This half of a gym machine's pivot beam lies on top of one upright and carries the posts for a lever's bearings. Take the upright's centre as datum. The beam rests on a level plate, 75 mm wide and 155 mm long, with two 13.5 mm holes at 60 mm either side of the datum. Outboard it ends on the flat face of a 75 mm wide post, 165 mm away at 25 mm above the plate; the post leans so that its face is 7° off vertical. Inboard it meets its mirror image at the machine's centre plane, 291 mm away and 9° off square. A second post stands on top, about 175 mm inboard. The outer bearing presses down with 1.9 kN at 128 mm outboard, the inner one with 0.6 kN. 300 a year, indoors.

The outer bearing sets the worst moment, 1.9 kN × 128 mm = 243 Nm over the upright. I use S235 tube 75 × 50 × 3, lying flat. Its 75 mm width matches both the plate below, to which it is only bolted, and the post at its end, so the weld there runs along full edges. With both bolt holes taken out the modulus is still about 9.5 cm³, which gives 26 MPa.

Two 13.5 mm holes, 120 mm apart, go straight through top and bottom walls for M12 bolts. They also vent the tube once its ends are welded shut. The ends are plane saw cuts: 7° across the height where it butts on the leaning post, and 9° across the width at the centre plane, where the two halves form a shallow V. Sawing two straight pieces saves bending the tube.

The part in FreeCAD (millimetres):

```python
"""Near beam. The origin is on the tube's axis, 25 mm above the plate over the upright's centre; z points inboard and y down."""

from math import cos, radians, tan
import FreeCAD as App
import Part
from FreeCAD import Vector

WIDE, NARROW, CORNER = 75, 50, 5  # frame tube
WALL = 3
HALF = NARROW / 2
PLATE = 6
M12 = 13.5
FLANGE_PITCH = 120
SOLE = 12
FLOOR = SOLE + PLATE  # underside of the base rails that carry the uprights
DECK = FLOOR + WIDE
RAIL_Y, SPLAY = -425, 9  # the base rails close toward the rear
UPRIGHT_AT, UPRIGHT_LEAN, UPRIGHT_TOP = 705, 9, 1210
PIVOT_Z = 1390
PIVOT_IN = 50
TILT = 7
OUTER_POST_AT = -195
SPARE = 10  # length left on each end for the slanted cuts


def tand(angle):
    return tan(radians(angle))


# Where the end faces cross the axis of the tube
head_x = UPRIGHT_AT + (UPRIGHT_TOP - DECK) * tand(UPRIGHT_LEAN)
pivot_rise = PIVOT_Z - UPRIGHT_TOP - PLATE - HALF
start = PIVOT_IN + OUTER_POST_AT / cos(radians(TILT)) - pivot_rise * tand(TILT)
end = -RAIL_Y / cos(radians(SPLAY)) - head_x * tand(SPLAY)

length = end - start + 2 * SPARE


def rounded_bar(wide, narrow, corner):
    bar = Part.makeBox(wide, narrow, length, Vector(-wide / 2, -narrow / 2, start - SPARE))
    long_edges = [e for e in bar.Edges if e.BoundBox.ZLength > length / 2]
    return bar.makeFillet(corner, long_edges)


bore = rounded_bar(WIDE - 2 * WALL, NARROW - 2 * WALL, CORNER - WALL)
tube = rounded_bar(WIDE, NARROW, CORNER).cut(bore)

# Bevel at the face of the outer post
bevel = Part.Face(Part.makePolygon([
    Vector(-WIDE, -NARROW, start + NARROW * tand(TILT)),
    Vector(-WIDE, NARROW, start - NARROW * tand(TILT)),
    Vector(-WIDE, NARROW, start - NARROW),
    Vector(-WIDE, -NARROW, start - NARROW),
    Vector(-WIDE, -NARROW, start + NARROW * tand(TILT)),
])).extrude(Vector(2 * WIDE, 0, 0))

# Mitre at the middle of the frame
mitre = Part.Face(Part.makePolygon([
    Vector(-WIDE, -NARROW, end + WIDE * tand(SPLAY)),
    Vector(WIDE, -NARROW, end - WIDE * tand(SPLAY)),
    Vector(WIDE, -NARROW, end + WIDE),
    Vector(-WIDE, -NARROW, end + WIDE),
    Vector(-WIDE, -NARROW, end + WIDE * tand(SPLAY)),
])).extrude(Vector(0, 2 * NARROW, 0))

# Flange bolts, through the broad faces
bolts = [
    Part.makeCylinder(M12 / 2, 2 * NARROW, Vector(0, -NARROW, z), Vector(0, 1, 0))
    for z in (-FLANGE_PITCH / 2, FLANGE_PITCH / 2)
]

result = tube.cut(bevel).cut(mitre).cut(bolts)
Part.show(result)
```
